A servo motor's power connector needs to stand 35 mm above the housing, so that its soldered leads have room to turn. Design the piece between them. Datum: the centre of its foot.

- Below: a flat aluminium face. Leads come up through a bush with an 18.4 mm collar, 6.5 mm behind centre. An earth screw with an 8 mm head sits 12 mm in front of centre.
- Above: a connector with a 41 mm square flange and a 29 mm barrel that reaches 8 mm down.
- Four M3 screws on a 31.8 mm square pass from the connector into the housing.
- The connector's shell must be earthed to the housing through this piece.
- Coolant must be kept out at both joints.
- 3,000 a year.

Every cross-section can be the same, so this is a sawn length of 6063 extrusion, with only its ends machined.

Its 41 mm square matches the connector's flange. The earth screw's head reaches 16 mm from the centre and the bush's collar 15.7 mm, so the bore is 33 mm. Four 3.4 mm holes run right through for the M3 screws, which clamp connector and pedestal together.

Sealing and earthing pull against each other: a flat gasket would part the metal. Each end therefore has a groove 1.15 mm deep for a 1.5 mm O-ring. The ring is squeezed by 23% while the faces still touch, and they conduct where they are kept free of paint.

The groove runs from 35 to 39 mm in diameter. That leaves 1 mm of metal to the bore and 1 mm to the flats, the thinnest places on the part.

CAD program (OpenSCAD, mm):

```openscad
// Pedestal.

$fn = 96;
eps = 0.01;

clear_m3 = 3.4;

pedestal_h = 35;
pedestal_bore = 33;

// an O-ring at each end, so that the faces touch and the pedestal is earthed
face_ring_d = 35;
face_groove_w = 2;
face_groove_depth = 1.15;

// MIL-DTL-5015 size 22
side = 41;
pitch = 31.8;
corner_r = 3;

inner = face_ring_d / 2;
outer = inner + face_groove_w;

module outline() {
    difference() {
        offset(r = corner_r)
            square(side - 2 * corner_r, center = true);
        circle(d = pedestal_bore);
        for (x = [-1, 1], y = [-1, 1])
            translate([x * pitch / 2, y * pitch / 2])
                circle(d = clear_m3);
    }
}

module face_groove() {
    linear_extrude(face_groove_depth + eps)
        difference() {
            circle(r = outer);
            circle(r = inner);
        }
}

difference() {
    linear_extrude(pedestal_h)
        outline();
    for (z = [-eps, pedestal_h - face_groove_depth])
        translate([0, 0, z])
            face_groove();
}
```
